An aluminium piston slides along a fixed, ground stainless pin that keeps it from turning. This part is the bearing between them.

Measure from the piston's back face. The pocket for the bearing is 16 mm in diameter and 17.2 mm deep, open at the back. At its bottom lies an O-ring of 2.4 mm cord that seals on the pin and needs 3.2 mm of length; the bearing must keep it there. Air at 10 bar from the front pushes ring and bearing toward the open end with 90 N. The pin is 11.9 mm in diameter, and its play sets how far the piston can turn, so keep it under 0.1 mm.

The piston makes 100,000 strokes of 30 mm a year, and the cylinder is baked at 120 °C. We need 60 a year.

Bronze CuSn12 runs well on ground stainless steel, so the bush is turned from it.

It has to stay in an open pocket against 90 N, so it is a press fit: 16.05 mm outside in a 16 mm seat. The aluminium grows more than the bronze. Over a 100 K bake that costs 16 × 100 × 0.0000056 = 0.009 mm of the 0.05 mm, so the bush still grips. The outside is held to h7 to keep that fit.

Pressing closes the bore by about 0.03 mm. It is therefore made 12 mm and ends near 11.97 mm, which leaves 0.07 mm of play on the pin.

At 14 mm long the bush sits flush with the piston's back and leaves the O-ring its 3.2 mm. The 0.5 mm chamfers outside lead it into the seat, and those inside lead it over the pin.

The model, in FreeCAD:

```python
"""Guide bush."""

import FreeCAD as App
import Part
from FreeCAD import Vector

EDGE = 0.5
GUIDE_HOLE = 12
GUIDE_BUSH_D = 16.05
GUIDE_BUSH_L = 14


bore = GUIDE_HOLE
d = GUIDE_BUSH_D
length = GUIDE_BUSH_L

sleeve = Part.makeCylinder(d / 2, length).cut(Part.makeCylinder(bore / 2, length))
rims = [e for e in sleeve.Edges if isinstance(e.Curve, Part.Circle)]
sleeve = sleeve.makeChamfer(EDGE, rims)

result = sleeve
Part.show(result)
```
